- The link between the forearm-turn joint and the wrist of a robot arm; the same piece serves both arms.
- Datum: the centre of the wrist; z along the forearm towards the hand, x along the wrist's axis.
- Elbow end: joint output face at z -187, pilot 16 mm, six M3 on a 26 mm circle, one 2 mm pin.
- Wrist joint: 52 mm across, along x. It seats at x 26 against a 5 mm ring with a 38 mm pilot and eight M2.5 on a 45 mm circle. Its body reaches back to x -44.
- A 3 mm cable runs from the elbow end's centre to the wrist joint's rear, and must be reachable.
- Load: about 10 N m of bending at the wrist and 18 N m at the elbow end, in any direction.
- Room: 80 x 80 mm about the forearm's axis.
- 100 a year.

I need a stiff link with the cable inside, so I mill an open box from 6061-T6. Walls and back are 5 mm, and the open side at x -28 takes a thin lid on four M2.5 screws. The cable is simply laid in.

The box is 59 mm deep. It is about 65 mm wide at the elbow end and tapers to 42 mm at the wrist, as the bending falls. The elbow end is an 8 mm thick hub with the joint's pilot, screws and pin.

The wrist joint lies across the forearm, so the box stops 28 mm short of its axis, which leaves 2 mm to its body. Only the back carries on, as a 5 mm plate with a round eye. That is the weak spot. Through the screw holes about 32 mm of width is left, and 10 N m gives 10,000 / (32 x 5² / 6) = 75 MPa, against a yield of about 275. The joint's own housing, clamped on, stiffens it further.

The part in FreeCAD (millimetres):

```python
"""Forearm. Its origin is the wrist."""

import math
import FreeCAD as App
import Part
from FreeCAD import Vector

CLEARANCE = {2: 2.4, 2.5: 2.9, 3: 3.4, 4: 4.5, 5: 5.5, 6: 6.6, 8: 9}  # ISO 273, medium
PITCH = {2: 0.4, 2.5: 0.45, 3: 0.5, 4: 0.7, 5: 0.8, 6: 1, 8: 1.25, 10: 1.5, 12: 1.75}
COUNTERBORE = {2: 4.4, 2.5: 5, 3: 6, 4: 8, 5: 10, 6: 11, 8: 15}


def polar(radius, angle):
    return radius * math.cos(math.radians(angle)), radius * math.sin(math.radians(angle))


def circle_of(pcd, count, start=0.0):
    return [polar(pcd / 2, start + k * 360 / count) for k in range(count)]


def outline(x, points):
    """A polygon on the plane at x; its points are y, z and the corner radius."""
    corners = [Vector(x, y, z) for y, z, r in points]
    bends = []
    for i, p in enumerate(corners):
        r = points[i][2]
        a = (corners[i - 1] - p).normalize()
        b = (corners[(i + 1) % len(corners)] - p).normalize()
        half = a.getAngle(b) / 2
        reach = r / math.tan(half)
        middle = p + (a + b).normalize() * (r / math.sin(half) - r)
        bends.append((p + a * reach, middle, p + b * reach, r))
    edges = []
    for i, (start, middle, end, r) in enumerate(bends):
        edges.append(Part.LineSegment(bends[i - 1][2], start).toShape())
        if r:
            edges.append(Part.Arc(start, middle, end).toShape())
    return Part.Face(Part.Wire(edges))


def holes(points, into, d, depth):
    """Drills that start at the points and run along into."""
    return [Part.makeCylinder(d / 2, depth, p, into) for p in points]


def clear(points, into, thread, depth, sunk=0.0):
    """Clearance holes from the points, counterbored by sunk."""
    drills = holes(points, into, CLEARANCE[thread], depth)
    if sunk:
        drills += holes(points, into, COUNTERBORE[thread], sunk)
    return drills


def tapped(points, into, thread, engaged):
    """Blind threads, drilled four pitches past the screw's tip."""
    return holes(points, into, thread, engaged + 4 * PITCH[thread])


class SMALL:
    """A joint module lies along z: it seats on its link at z = 0, with the output above and the motor below."""

    pcd = 45  # screws through link, output bearing and circular spline into the housing
    count = 8
    screw = 2.5
    seat_t = 5  # the link's ring
    seat_d = 38  # pilot in the link's ring
    out_pcd = 26
    out_count = 6
    out_screw = 3
    pilot_d = 16
    dowel = 2
    out = seat_t + 1  # output face
    ring = circle_of(pcd, count, 180 / count)
    out_ring = circle_of(out_pcd, out_count, 180 / out_count)


def seat(j, x):
    """The holes in the ring of a link that a module is screwed to, seated at x and facing +x."""
    top = x + j.seat_t
    into = Vector(-1, 0, 0)
    drills = holes([Vector(top, 0, 0)], into, j.seat_d, j.seat_t)
    return drills + clear([Vector(top, y, z) for y, z in j.ring], into, j.screw, j.seat_t, j.screw)


def hub(j, z, thick):
    """The holes of a link that is screwed to a module's output."""
    top = z + j.out + thick
    into = Vector(0, 0, -1)
    drills = holes([Vector(0, 0, top)], into, j.pilot_d, thick)
    drills += clear([Vector(x, y, top) for x, y in j.out_ring], into, j.out_screw, thick)
    return drills + holes([Vector(-j.out_pcd / 2, 0, top)], into, j.dowel, thick)


FOREARM = 312
FOREARM_SEAT = 119
WRIST_R = 27
WRIST_SEAT = 26
FOREARM_X = (-28, 31)
FOREARM_WALL = 5
FOREARM_FROM = FOREARM_SEAT + SMALL.out - FOREARM
FOREARM_HUB = 8
FOREARM_PROFILE = [(-31, FOREARM_FROM + 6), (33, FOREARM_FROM + 6), (34, -140), (21, -40), (21, -16), (-21, -16), (-21, -40), (-31, -140)]  # y, z from the wrist
FOREARM_LID_SCREWS = [Vector(FOREARM_X[0], y, z) for y, z in [(31, -165), (-28.5, -165), (18.5, -34), (-18.5, -34)]]


def forearm_profile(at):
    return outline(at, [(*p, r) for p, r in zip(FOREARM_PROFILE, (3, 3, 40, 40, 0, 0, 40, 40))])


def wrist_eye(x):
    """The wrist's disc with its 42 wide neck, blended by 6 mm fillets."""
    r = 6
    side = 21
    cy = side + r
    cz = -math.sqrt((WRIST_R + r) ** 2 - cy ** 2)
    half = math.atan2(-cz, cy) / 2
    k = WRIST_R / (WRIST_R + r)

    def at(y, z):
        return Vector(x, y, z)

    my, mz = cy - r * math.cos(half), cz + r * math.sin(half)
    edges = [
        Part.LineSegment(at(-side, -30), at(side, -30)).toShape(),
        Part.LineSegment(at(side, -30), at(side, cz)).toShape(),
        Part.Arc(at(side, cz), at(my, mz), at(cy * k, cz * k)).toShape(),
        Part.Arc(at(cy * k, cz * k), at(0, WRIST_R), at(-cy * k, cz * k)).toShape(),
        Part.Arc(at(-cy * k, cz * k), at(-my, mz), at(-side, cz)).toShape(),
        Part.LineSegment(at(-side, cz), at(-side, -30)).toShape(),
    ]
    return Part.Face(Part.Wire(edges))


(y0, z0), (y1, _), *rest = FOREARM_PROFILE
room = [(y0 + FOREARM_WALL, z0 + 2, 6.5), (y1 - FOREARM_WALL, z0 + 2, 6.5), *[(y - math.copysign(FOREARM_WALL, y), 0 if z > -20 else z, 0 if z > -20 else 36) for y, z in rest]]

depth = WRIST_SEAT - FOREARM_X[0]
arm = forearm_profile(FOREARM_X[0]).extrude(Vector(FOREARM_X[1] - FOREARM_X[0], 0, 0))
arm = arm.cut(Part.makeBox(depth, 80, WRIST_R + 1, Vector(FOREARM_X[0], -40, -WRIST_R - 1)))
arm = arm.cut(outline(FOREARM_X[0], room).extrude(Vector(depth, 0, 0)))

eye = wrist_eye(WRIST_SEAT).extrude(Vector(SMALL.seat_t, 0, 0))
boss = Part.makeCylinder((2 * WRIST_R - 6) / 2, 6, Vector(0, 0, FOREARM_FROM))
arm = arm.fuse(eye).fuse(boss).removeSplitter()

drills = hub(SMALL, FOREARM_SEAT - FOREARM, FOREARM_HUB)
drills += seat(SMALL, WRIST_SEAT)
drills += tapped(FOREARM_LID_SCREWS, Vector(1, 0, 0), 2.5, 4)
for drill in drills:
    arm = arm.cut(drill)

result = arm.removeSplitter()
Part.show(result)
```
